The front of a 2.2 kg robot vacuum cleaner rests on a swivelling roller. This part joins the roller's plastic fork to the robot's base and is the swivel axis. Heights are from the floor.

- Fork: 3.95 mm hole from z 19 to 25.5; the part must stay fixed in it and not pull through upward
- Base: greased plastic socket, 4.4 mm mean bore, z 25.5 to 43; the part turns in it
- Held from above by an E-clip DIN 6799 3.2, 0.6 mm thick, resting over the socket's end
- Roller: 17 mm in diameter, axis at z 8.5 and 6 mm behind the swivel axis
- Circuit board above: underside at z 48
- Load: a 5 mm sill can push the fork back with 21 N
- Damp floors
- 100,000 a year

The sill bends the stem most at the socket's mouth: 21 N x 20.5 mm = 430 N mm. At 4 mm diameter that is 430 / 6.3 = 68 MPa, low for steel.

A plain shaft with one head is a natural cold-headed part, and at 100,000 a year heading from C10C wire wastes almost nothing. The clip groove is rolled afterwards, and the steel needs a coating against damp.

The head is 6.6 mm across and 1.3 mm thick. It bears on the underside of the fork's roof, so the stem can't pull up through it, and it stays clear of the roller. The 4 mm shaft presses into the fork and turns freely in the socket.

The groove starts 0.15 mm above the socket, which leaves the swivel free without noticeable lift. The stem ends at z 45.5, below the board, with a chamfer for entry.

The part in CadQuery (millimetres):

```python
"""Caster stem."""

import cadquery as cq

CASTER_SOCKET = 43
STEM_D = 4


def turned(*path):
    """Revolves a section (r, z) about z."""
    return cq.Workplane("XZ").polyline(path).close().revolve(360, (0, 0, 0), (0, 1, 0))


FORK_ROOF = (19, 21)
STEM_GROOVE = (CASTER_SOCKET + 0.15, CASTER_SOCKET + 0.8)  # for an E-clip DIN 6799 3.2


def stem_section():
    r, low, top = STEM_D / 2, FORK_ROOF[0], CASTER_SOCKET + 2.5
    return [(0, low - 1.3), (3, low - 1.3), (3.3, low - 1), (3.3, low), (r, low), (r, top - 0.4), (r - 0.4, top), (0, top)]


# It is greased in its socket
stem = turned(*stem_section()).cut(
    turned((1.6, STEM_GROOVE[0]), (STEM_D, STEM_GROOVE[0]), (STEM_D, STEM_GROOVE[1]), (1.6, STEM_GROOVE[1]))
)

result = stem
```
